Pressed by an index finger, this part drives a slim rod forward 6 mm in a larva-moving tool, and a spring sends both back. From the spring's seat, on the axis, the spring lies forward, 3.4 mm outside and 2.8 mm inside, pushing with 0.7 to 1.9 N; the rod's tail thins from 2 to 1.9 mm, ends 5.8 mm behind the seat in a 1.3 mm cone, has a flat 0.6 mm above the axis, and at the seat a groove 1.5 mm across with a 2 mm ramp forward and a steep wall behind. The surrounding tube ends 8 mm behind the seat at rest, 3.96 mm in bore (4.1 mm at the seat) and 5.5 mm outside with a 0.5 mm rounded edge, and must stop the button under 10 N. It is pushed on and pulled off by hand for washing in water and alcohol; 300,000 a year.

Travel settles the stem: 8 mm to the tube's end plus 6 mm of stroke makes 14 mm, under a domed 6 mm head. At 3.7 mm across it slides in the tube with 0.26 mm of play.

The joint must click on and pull off, so I slit the stem's end into two fingers with 0.25 mm barbs. Each spreads up to 0.25 mm to pass the tail. The stem's end is thinned to 3.5 mm, so the spread fingers measure 4.0 mm and still clear the tube's 4.1 mm there. The pilot that centres the spring is oval for the same reason: 2.3 mm in the direction of spread, 2.6 mm across it.

The socket is 6 mm deep, 0.2 mm more than the tail, so the barbs always drop in and the floor backs the rod if it jams. A flat inside keeps the fingers on the rod's round sides. It is moulded in PP from a hot tip at the crown; two slides open first, and the fingers then spring off the pin.

The part in FreeCAD (millimetres):

```python
"""Button. Origin: on the axis at the stem's end, which seats the spring."""

import math

import FreeCAD as App
import Part
from FreeCAD import Vector

ROD_D, ROD_FLAT = 2, 0.6  # the flat's height above the axis
SPRING_D = 3.4
SPRING_PLAY = 0.1  # the seat is this much wider than the spring
SEAT_D = SPRING_D + SPRING_PLAY
STEM_D, STEM_L = 3.7, 14
HEAD_D, HEAD_L, CROWN_D, CROWN_H = 6, 2.8, 5.8, 0.8
HEAD_EDGE, CROWN_EDGE = 0.3, 1
SOCKET_L, SOCKET_PLAY = 6, 0.1  # a slip fit, its play taken off the rod's tail; its floor backs the rod
SCAR_R = 0.5  # cone in the socket's floor, clear of the rod's gate scar
SLIT_W, SLIT_L = 0.8, 3.5  # parts the stem's end into two fingers
BARB_H, BARB_RAMP, BARB_LAND, BARB_BACK = 0.25, 2, 0.3, 0.12  # their catch in the rod's groove
PILOT_W, PILOT_H = 2.3, 2.6  # keeps the spring on its seat; oval, so that the fingers can spread in the coil
PILOT_L, PILOT_TAPER = 1, 0.15


def barb_outline():
    """Half section of the button's barb and of the rod's groove: a long lead-in and a steep back."""
    crest = ROD_D / 2 - BARB_H
    return [(-BARB_LAND - 1.5 * BARB_RAMP, crest + 1.5 * BARB_H), (-BARB_LAND, crest), (0, crest), (1.5 * BARB_BACK, crest + 1.5 * BARB_H)]


def turn(wire):
    """Solid of revolution about the X axis."""
    return Part.Face(wire).revolve(Vector(0, 0, 0), Vector(1, 0, 0), 360)


def polygon(points):
    """Closed outline in the XY plane."""
    return Part.makePolygon([Vector(x, y, 0) for x, y in points + points[:1]])


def upright_ellipse(x, half_w, half_h):
    """Ellipse across the X axis, taller than wide."""
    curve = Part.Ellipse(Vector(x, 0, half_h), Vector(x, -half_w, 0), Vector(x, 0, 0))
    return Part.Wire([curve.toShape()])


def round_edge(solid, point, radius):
    """Fillet the circular edge that runs through a point of the profile."""
    corner = Vector(point[0], point[1], 0)
    edges = [e for e in solid.Edges if e.isClosed() and e.Vertexes[0].Point.distanceToPoint(corner) < 1e-5]
    return solid.makeFillet(radius, edges)


under, rim = (STEM_L, HEAD_D / 2), (STEM_L + HEAD_L - CROWN_H, CROWN_D / 2)
socket = ROD_D / 2
top = (STEM_L + HEAD_L, 0)
crown_r = (CROWN_H**2 + (CROWN_D / 2) ** 2) / (2 * CROWN_H)
half_angle = math.atan2(CROWN_H, CROWN_D / 2)
crown_mid = (top[0] - crown_r * (1 - math.cos(half_angle)), crown_r * math.sin(half_angle))

sides = Part.makePolygon(
    [Vector(x, y, 0) for x, y in [top, (0, 0), (0, SEAT_D / 2), (SLIT_L, STEM_D / 2), (STEM_L, STEM_D / 2), under, rim]]
)
crown = Part.Arc(Vector(*rim, 0), Vector(*crown_mid, 0), Vector(*top, 0)).toShape()
button = turn(Part.Wire(sides.Edges + [crown]))
button = round_edge(button, rim, CROWN_EDGE)
button = round_edge(button, under, HEAD_EDGE)

# Pilot for the spring
pilot = Part.makeLoft(
    [
        upright_ellipse(0, PILOT_W / 2, PILOT_H / 2),
        upright_ellipse(-PILOT_L, (PILOT_W - PILOT_TAPER) / 2, (PILOT_H - PILOT_TAPER) / 2),
    ],
    True,
)
button = button.fuse(pilot)

# Socket for the rod's tail, with a barb that drops into its groove
barb = turn(polygon(barb_outline()))
bore = turn(
    polygon([(-PILOT_L, 0), (SOCKET_L + SCAR_R, 0), (SOCKET_L, SCAR_R), (SOCKET_L, socket), (-PILOT_L, socket)])
).cut(barb)
button = button.cut(bore)

# The barb fades toward the slit, so that the fingers spread by no more than its height
fade = Part.Face(upright_ellipse(-PILOT_L, ROD_D / 2 - BARB_H, socket)).extrude(Vector(2 * PILOT_L, 0, 0))
button = button.cut(fade)

# A flat in the socket keeps both fingers on the rod's round sides
flat = Part.makeBox(
    SOCKET_L - SLIT_L, ROD_D, ROD_D / 2 - ROD_FLAT, Vector(SLIT_L, -ROD_D / 2, ROD_FLAT + SOCKET_PLAY / 2)
)
button = button.fuse(flat)

slit_r = SLIT_W / 2
slit_start = Vector(SLIT_L - slit_r, -slit_r, -STEM_D)
slit_end = Vector(SLIT_L - slit_r, slit_r, -STEM_D)
slit_sides = Part.makePolygon(
    [slit_end, Vector(-SLIT_L, slit_r, -STEM_D), Vector(-SLIT_L, -slit_r, -STEM_D), slit_start]
)
slit_round = Part.Arc(slit_start, Vector(SLIT_L, 0, -STEM_D), slit_end).toShape()
slit = Part.Face(Part.Wire(slit_sides.Edges + [slit_round])).extrude(Vector(0, 0, 2 * STEM_D))
button = button.cut(slit)

result = button
Part.show(result)
```
